Upper plate of a toy helicopter's rotor hub. It closes the hub over the blades and the driving pins. One design must serve two rotors of opposite hand; 600,000 a year.

Datum: hub centre, x along the blades, z = 0 at mid-blade.
- Base plate: 31.8 long, 5 wide at the arms, 8.4 in the middle; its raised middle ends at z 0.9.
- Blade studs on the base: 2 mm, at x ±13, up to z 1.55. Each blade pulls outward with 1.8 N.
- Sockets in the base, 2.55 mm across, at x ±6.5, floor at z −0.9; 1.2 x 3.5 screws come up through them.
- Acetal driving pins, 1.2 mm, reach x ±3.3 in slots open at z 0.9.
- The mast's carrier, 3.4 mm across, passes through the centre, and the hub tilts about it. In assembly its cross pins must pass too: 5.4 mm over the ends, shoulders 2.2 mm across, at +45° or −45° by rotor.

The acetal pins rub on it and the blade studs strike it in a knock, so it is PA6, injection moulded. A plate 0.65 mm thick with a rim 0.65 mm high is stiff for its mass, and matches the base's outline.

Holes of 2.15 mm fit over the blade studs. They leave 0.075 mm all round, so each stud first takes the blade's 1.8 N as a free post. It can: 1.8 N at 0.9 mm above its foot, over a section modulus of 0.785 mm³, is 2.1 MPa, and damp PA6 yields at about 40. The hole catches the stud if a knock leans it further.

Two bosses, 2.4 mm across, drop into the base's sockets and line up the plates. They end 0.15 mm short of the floor, so the screws clamp plate on plate. Their 0.96 mm pilot holes let the screws cut their own thread.

The central eye, 4.4 x 4.6 mm, leaves the carrier room to tilt. It stops at x ±2.2, so the plate still covers about the outer 1 mm of each driving pin. Two crossed openings, 5.8 x 2.5 mm at ±45°, let the carrier's cross pins through. Having both lets one mould serve both rotors.

CAD program (build123d, mm):

```python
"""Hub cap. The upper plate with its rim; it closes the slots over the trunnions."""

from build123d import *

UP = (Align.CENTER, Align.CENTER, Align.MIN)
NYLON_WALL = 0.65
SNUG = 0.15
LEAD_IN = 0.3
FLYBAR_TRAIL = 45
HUB_L, HUB_ARM_W, HUB_CORNER = 31.8, 5, 1.8
HUB_MID_L, HUB_MID_END_W, HUB_MID_W = 14.4, 5.8, 8.4
HUB_GAP = 1.8
HUB_CAP_T = NYLON_WALL
HUB_RIM_H = 0.65
HUB_EYE_L, HUB_EYE_W, HUB_EYE_R = 4.4, 4.6, 1.4
HUB_SCREW_X, HUB_BOSS_D = 6.5, 2.4
PIVOT_X = 13
PIVOT_D = 2
BALL_Z, HUB_TOP = -HUB_GAP / 2, HUB_GAP / 2 + HUB_CAP_T
TRUNNION_PLAY = 0.2
TEETER_END = 2.7
TEETER_SHOULDER_D = 2.2
END_FLOAT = 0.15
HUB_SCREW = (1.2, 3.5)
PILOT = 0.8


def hub_outline():
    with BuildSketch() as outline:
        RectangleRounded(HUB_L, HUB_ARM_W, HUB_CORNER)
        add(hub_middle())
    return outline.sketch


def hub_middle():
    x, y = HUB_MID_L / 2, HUB_MID_END_W / 2
    with BuildSketch() as middle:
        with BuildLine():
            ThreePointArc((x, y), (0, HUB_MID_W / 2), (-x, y))
            Line((-x, y), (-x, -y))
            ThreePointArc((-x, -y), (0, -HUB_MID_W / 2), (x, -y))
            Line((x, -y), (x, y))
        make_face()
    return middle.sketch


with BuildPart() as plate:
    with BuildSketch(Plane.XY.offset(HUB_GAP / 2)):
        add(hub_outline())
    extrude(amount=HUB_CAP_T + HUB_RIM_H)
    with BuildSketch(Plane.XY.offset(HUB_TOP)):
        add(hub_outline())
        offset(amount=-NYLON_WALL, kind=Kind.INTERSECTION)
    extrude(amount=HUB_RIM_H, mode=Mode.SUBTRACT)
    with Locations((0, 0, BALL_Z + END_FLOAT)), GridLocations(2 * HUB_SCREW_X, 0, 2, 1):
        Cylinder(HUB_BOSS_D / 2, HUB_TOP + HUB_RIM_H - BALL_Z - END_FLOAT, align=UP)
        Cylinder(PILOT * HUB_SCREW[0] / 2, 4 * HUB_GAP, mode=Mode.SUBTRACT)
    with BuildSketch():
        RectangleRounded(HUB_EYE_L, HUB_EYE_W, HUB_EYE_R)
        for turn in (FLYBAR_TRAIL, -FLYBAR_TRAIL):
            RectangleRounded(2 * (TEETER_END + TRUNNION_PLAY), TEETER_SHOULDER_D + LEAD_IN, LEAD_IN, rotation=turn)  # lets the carrier's pins through
        with GridLocations(2 * PIVOT_X, 0, 2, 1):
            Circle((PIVOT_D + SNUG) / 2)
    extrude(amount=2 * HUB_GAP, both=True, mode=Mode.SUBTRACT)

result = plate.part
```
